This part closes the top of a gauge's vacuum tube and leads magnetic flux to the measuring space. Heights are from its pole face, upward.

- Tube: bore Ø22.5, end at -1.5, with a centring lip of Ø25 bore, 0.6 high, and Ø26.5 outside. Permanent leak-tight joint, flush inside.
- Magnet unit: bore Ø29.2, slides over.
- Pressure piece: Ø25 recess 1 deep, stopping on the top face at 10.5. Its four M4 screws, on Ø19 at 45° to the axes, reach down to 6.0.
- Ceramic: Ø11.95, underside at 7.0, on a 7 x 2 O-ring squeezed to 1.5.
- Centring ring inside the O-ring: Ø6.95, foot at 4.5.
- Anode at 3.3 kV: Ø2 on the axis, needing 1.3 clear. It carries an ignition aid from 0.6 to 1.0, whose tips at radius 4 need 1.0 to an earthed wall and more than that above.

High vacuum below, up to 9 bar in faults.

Flux and a leak-tight joint together call for a weldable magnetic stainless, a low-carbon 430 type. The part is turned, then drilled and tapped.

The skirt is 1.5 long and 1.2 thick, so a weld from outside goes right through. At 9 bar it sees 0.9 x 11.25 / 1.225 = 8.3 MPa. Above it the outside slopes out to Ø28.9, so the bead lies sunk.

The O-ring's floor follows from the ceramic: 7.0 - 1.5 = 5.5, in a Ø12 seat. A Ø7 counterbore 1 deep takes the centring ring. A Ø10 recess 2.5 deep gives the aid's tips 1.0 to the wall and 1.5 to its floor. The Ø5 anode hole leaves 1.5 round the anode.

A Ø24.95 pilot centres the pressure piece. The screw holes are blind, 8.2 deep at full width; the drill's point goes 1.0 further, leaving 1.3 mm to the vacuum, so no thread can leak.

The part in CadQuery (millimetres):

```python
"""Rear pole."""

import math
import cadquery as cq

EDGE, FINE_EDGE = 0.3, 0.1  # edge breaks
SLIP = 0.05  # play of centring seats, off the shaft
M4 = 4
M4_CORE = 3.3
TUBE_D = 28.9
CELL_D = 22.5
SKIRT_D = 25
SKIRT_H = 1.5
SKIRT_CHAMFER = 0.2
WELD_RAMP = 1
ANODE_HOLE = 5
POLE_H, POLE_CHAMFER = 10.5, 0.5
PILOT_D, PILOT_H, PILOT_GAP = 25, 1, 0.1  # centres the pressure piece, which stops on its top
SEAT_D, SEAT_H = 12, 5
AID_ROOM_D, AID_ROOM_H = 10, 2.5  # recess round the ignition aid
CLAMP_PCD, CLAMP_SCREWS, PATTERN_START = 19, 4, 45
POLE_THREAD_L, POLE_DRILL_L = 7, 8.2  # with the tap's lead; blind, outside the vacuum
ORING_BORE = 7
RING_SUNK = 1


def boss(d, z0, z1):
    """A cylinder on the axis, between two heights."""
    return cq.Workplane("XY", origin=(0, 0, z0)).circle(d / 2).extrude(z1 - z0)


def rims(body, *circles):
    """The circular edges at each (diameter, height)."""
    return body.edges("%CIRCLE").filter(
        lambda edge: any(math.dist((2 * edge.radius(), edge.Center().z), circle) < 0.001 for circle in circles))


floor, step, skirt = POLE_H - SEAT_H, POLE_H - PILOT_H - PILOT_GAP, SKIRT_D - SLIP
pole = (
    cq.Workplane("XZ")
    .polyline([(0, -SKIRT_H), (skirt / 2, -SKIRT_H), (skirt / 2, 0), (TUBE_D / 2, WELD_RAMP),
               (TUBE_D / 2, step), (0, step)])
    .close()
    .revolve(360, (0, 0), (0, 1))
    .union(boss(PILOT_D - SLIP, step, POLE_H))
    .cut(boss(CELL_D, -SKIRT_H, 0))
    .cut(boss(AID_ROOM_D, 0, AID_ROOM_H))
    .cut(boss(ANODE_HOLE, 0, POLE_H))
    .cut(boss(ORING_BORE, floor - RING_SUNK, floor))
    .cut(boss(SEAT_D, floor, POLE_H))
)
pole = rims(pole, (skirt, -SKIRT_H)).chamfer(SKIRT_CHAMFER)
pole = rims(pole, (TUBE_D, step)).chamfer(POLE_CHAMFER)
pole = rims(pole, (SEAT_D, POLE_H), (PILOT_D - SLIP, POLE_H), (ANODE_HOLE, AID_ROOM_H)).chamfer(EDGE)
pole = rims(pole, (ORING_BORE, floor)).chamfer(FINE_EDGE)
pole = (
    pole.copyWorkplane(cq.Workplane("XY", origin=(0, 0, POLE_H)))
    .polarArray(CLAMP_PCD / 2, PATTERN_START, 360, CLAMP_SCREWS)
    .cboreHole(M4_CORE, M4, POLE_THREAD_L, POLE_DRILL_L)
)

result = pole
```
